- Joins a small robot's right shoulder to its arm. Needed: 40 a year.
- Datum: shoulder axis at the fork's inner face; x to the robot's left, so the fork lies at negative x; y back, z up, mm. The body's side is 1.9 inward; the fork swings ±90° about x.
- Shoulder horn in the inner face: 2 thick, hub Ø7, arms along y with tip centres ±16, screws ±15; centre screw driven from outside.
- Arm pivot at x −21.6, z −10, along y. The arm is 21.6 deep, y −15.85 to 5.75, its tail reaches 15 inward, and it swings from 80° down to 30° up.
- Arm servo's shaft at the rear: collar ends y 16.55, spline Ø4.8 to 19.55; horn with one arm, 2 thick from y 19.15, tip centre 12.5, screw 11.5 from the pivot.
- Front: steel pin 4 x 8, pressed in here, 3.8 into the arm, 0.5 end play.
- The arm's flat lead, 2.7 wide, rises at y −5.75 and crosses inward to the body; it must not rub.
- Stall torque 0.18 N m on either axis; arm 21 g.

The arm's tail needs 15 mm inward of its pivot, and the pivot is 21.6 mm out. A base 6 mm thick leaves 0.6 mm between them, and two 4 mm cheeks reach past the arm on both sides.

The loads are small: at stall each shoulder horn screw sees 180 / 30 = 6 N, the rear one 180 / 11.5 = 16 N. Printed ABS carries that, and no mould pays at 40 a year. Pockets in the inner face save weight.

The rear horn lies in a recess of its own shape. Its arm points back along the cheek towards the shoulder axis, 25° above level, where the cheek is broadest. A groove from the pivot outward lets the spline slide in sideways. The front cheek is blind and has a coned pad round the pin.

With 0.6 mm the lead would be pinched, so where it runs the base is cut back to 3 mm from the tail. The lead then drops from above into an open slot 3.4 mm wide, and a tie holds it to a knobbed finger there.

The part in build123d (millimetres):

```python
"""Right fork."""

import math
from build123d import *

SHOULDER_Z = 107
FORK_X = 44.4  # inner face of the shoulder fork
ARM_X, ARM_Z = 66, 97  # arm pivot
PLAY = 0.2  # between printed pieces
HEAD_ROOM = 4.6
HORN_PILOT, HORN_PILOT_DEPTH = 1.2, 4.5  # for 1.6 x 6 tapping screws
LEAD_IN = 0.4
SKIN = 1
SERVO_UP = 6.8
COLLAR_H = 4
SPLINE_D = 4.8
SPLINE_H = 3
SERVO_LEAD_Z = -11.5
COLLAR_TOP = SERVO_UP + COLLAR_H
SPLINE_TOP = COLLAR_TOP + SPLINE_H
HUB_D, HORN_T, HORN_ROOT_R, HORN_TIP_R, HORN_TAPER = 7, 2, 3.3, 2, 16
HORN_FACE = COLLAR_TOP + 2.6  # the arms' face toward the servo
HORN_PLAY = 0.15
SHOULDER_HORN_SCREW = 15
CHEEK_HORN_SCREW = 11.5
SINGLE_HORN_TIP = 12.5
CHEEK_T, CHEEK_EDGE = 4, 1.5
CHEEK_OFF = COLLAR_TOP + 0.7  # ears' seat to the rear cheek
PIN_D = 4
PIN_L = 8
PIN_BOSS_D = 9
END_PLAY = 0.5
PIN_IN = 3.8  # length of pin in its pivot block
PIN_OUT = PIN_IN + END_PLAY
SHAFT_WAY = SPLINE_D + 0.4  # groove down which the spline enters the rear cheek
HORN_PAD_D, HORN_PAD_H = 4.8, 2.4  # behind the horn's screw
LINK_D = 21.6
LINK_END = 15
FORK_H, FORK_BASE, FORK_TOP, FORK_GAP, FORK_R = 22, 6, 11, 34.5, 8
FORK_HORN_ANGLE = 25
FORK_LEAD_W, FORK_LEAD_Z = 3.4, 4.8  # slot in which the arm's lead is laid from above: its width and its floor
FORK_RELIEF_W, FORK_RELIEF = 6.5, 3  # where the lead runs, the base stands this far off the paddle's tail
ARM_BACK_Y = FORK_GAP / 2 - CHEEK_OFF
ARM_LEAD_Y = ARM_BACK_Y + SERVO_LEAD_Z
RIB = 1.2
FINGER = (3, 2, 5.2)
FINGER_KNOB = 0.3
X = Vector(1, 0, 0)
Y = Vector(0, 1, 0)
BOTTOM = (Align.CENTER, Align.CENTER, Align.MIN)
CUT = Mode.SUBTRACT


def both(size, middle=0):
    return middle - size / 2, middle + size / 2


def block(xs, ys, zs, mode=Mode.ADD):
    """A box between three pairs of limits."""
    with Locations(tuple(sum(pair) / 2 for pair in (xs, ys, zs))):
        Box(*(abs(b - a) for a, b in (xs, ys, zs)), mode=mode)


def rod(start, way, d, length, mode=Mode.ADD):
    """A boss, or with CUT a hole, from start along way."""
    with Locations(Plane(start, z_dir=way)):
        Cylinder(d / 2, length, align=BOTTOM, mode=mode)


def cone(start, way, d0, d1, mode=Mode.ADD):
    """A 45 degree pad or lead-in."""
    with Locations(Plane(start, z_dir=way)):
        Cone(d0 / 2, d1 / 2, abs(d0 - d1) / 2, align=BOTTOM, mode=mode)


def tangent(point, centre, radius, side):
    """Where a line from point touches a circle."""
    dx, dy = point[0] - centre[0], point[1] - centre[1]
    angle = math.atan2(dy, dx) + side * math.acos(radius / math.hypot(dx, dy))
    return centre[0] + radius * math.cos(angle), centre[1] + radius * math.sin(angle)


SHOULDER_HORN = Plane((-HORN_FACE, 0, 0), x_dir=Y, z_dir=X)
FORK_PIVOT = (ARM_X - FORK_X, ARM_Z - SHOULDER_Z)
FORK_HORN_WAY = Vector(-math.cos(math.radians(FORK_HORN_ANGLE)), 0, math.sin(math.radians(FORK_HORN_ANGLE)))
FORK_HORN = Plane((FORK_PIVOT[0], ARM_BACK_Y, FORK_PIVOT[1]), x_dir=FORK_HORN_WAY, z_dir=Y)


def horn_outline(tips, grow=0):
    """A horn's hub and its tapered arms, whose round tips lie at these x."""
    with BuildSketch() as outline:
        Circle(HUB_D / 2 + grow)
        for tip in tips:
            root, end = HORN_ROOT_R + grow, HORN_TIP_R + grow
            corners = [(0, -root), (tip, -end), (tip, end), (0, root)]
            Polygon(*corners[:: 1 if tip > 0 else -1], align=None)
            with Locations((tip, 0)):
                Circle(end)
    return outline.sketch


def tie_finger(root):
    # a knob at its tip keeps the tie on
    with Locations(root):
        Box(*FINGER, align=BOTTOM)
    with Locations(root.offset(FINGER[2] - SKIN)):
        Box(FINGER[0] + 2 * FINGER_KNOB, FINGER[1], SKIN, align=BOTTOM)


def single_horn_seat(servo, way):
    # in a rear cheek: the horn's recess, its hub's bore, its screw's pilot, and the groove along which the spline comes in
    extrude(servo.offset(HORN_FACE) * horn_outline([SINGLE_HORN_TIP], HORN_PLAY), amount=CHEEK_T, mode=CUT)
    inside = servo.from_local_coords((0, 0, CHEEK_OFF))
    rod(inside, Y, HUB_D + 2 * HORN_PLAY, CHEEK_T, CUT)
    with Locations(Plane(inside, x_dir=way, z_dir=Y)):
        Box(LINK_END, SHAFT_WAY, SPLINE_TOP + PLAY - CHEEK_OFF, align=(Align.MIN, Align.CENTER, Align.MIN), mode=CUT)
    rod(servo.from_local_coords((CHEEK_HORN_SCREW, 0, HORN_FACE)), -Y, HORN_PILOT, 2 * HORN_PILOT_DEPTH, CUT)


def pin_hole(x, y, z):
    # blind, reamed hole for the pivot pin
    rod((x, y, z), -Y, PIN_D, PIN_L - PIN_OUT, CUT)
    cone((x, y, z), -Y, PIN_D + 2 * LEAD_IN, PIN_D, CUT)


def fork_finger(s):
    return Plane((s * FORK_BASE, ARM_LEAD_Y, FORK_LEAD_Z - FINGER[1] / 2), x_dir=s * Y, z_dir=s * X)


def make_left_fork():
    half, (px, pz) = FORK_H / 2, FORK_PIVOT
    boss = ARM_BACK_Y - LINK_D - END_PLAY
    with BuildPart() as fork:
        with BuildSketch(Plane.XZ):
            with BuildLine():
                over = tangent((FORK_TOP, half), FORK_PIVOT, FORK_R, -1)
                under = tangent((FORK_BASE, -half), FORK_PIVOT, FORK_R, 1)
                Polyline(over, (FORK_TOP, half), (0, half), (0, -half), (FORK_BASE, -half), under)
                ThreePointArc(under, (px + FORK_R, pz), over)
            make_face()
        extrude(amount=FORK_GAP / 2 + CHEEK_T, both=True)
        fillet([e for k in (0, -1) for e in fork.edges().group_by(Axis.Y)[k] if e.center().X > 1], CHEEK_EDGE)
        block((FORK_BASE, px + FORK_R + 1), both(FORK_GAP), both(2 * FORK_H), CUT)
        # pads behind the pin and behind the horn's screw
        cone((px, -FORK_GAP / 2, pz), Y, PIN_BOSS_D + FORK_GAP + 2 * boss, PIN_BOSS_D)
        cone(FORK_HORN.from_local_coords((CHEEK_HORN_SCREW, 0, CHEEK_OFF)), -Y, HORN_PAD_D + 2 * HORN_PAD_H - 1, HORN_PAD_D - 1)
        pin_hole(px, boss, pz)
        single_horn_seat(FORK_HORN, X)
        # shoulder horn
        extrude(SHOULDER_HORN.offset(HORN_FACE) * horn_outline([HORN_TAPER, -HORN_TAPER], HORN_PLAY), amount=HORN_T, mode=CUT)
        rod((0, 0, 0), X, HEAD_ROOM, FORK_BASE, CUT)
        for s in (1, -1):
            rod((HORN_T, s * SHOULDER_HORN_SCREW, 0), X, HORN_PILOT, FORK_BASE - HORN_T, CUT)
        for up in (1, -1):  # pockets in the inner face, behind the lead
            block((0, FORK_BASE - RIB), (ARM_LEAD_Y + FORK_RELIEF_W / 2 + RIB, FORK_GAP / 2 - SKIN), (up * (HUB_D / 2 + RIB), up * (half - RIB)), CUT)
        # the arm's lead crosses the base high above the paddle's tail, tied to a finger; under it the base is relieved
        block((0, FORK_BASE), both(FORK_LEAD_W, ARM_LEAD_Y), (FORK_LEAD_Z, half), CUT)
        tie_finger(fork_finger(1))
        rod((px, ARM_LEAD_Y - FORK_RELIEF_W / 2, pz), Y, 2 * (LINK_END + FORK_RELIEF), FORK_RELIEF_W, CUT)
    return fork.part


result = mirror(make_left_fork(), Plane.YZ)
```
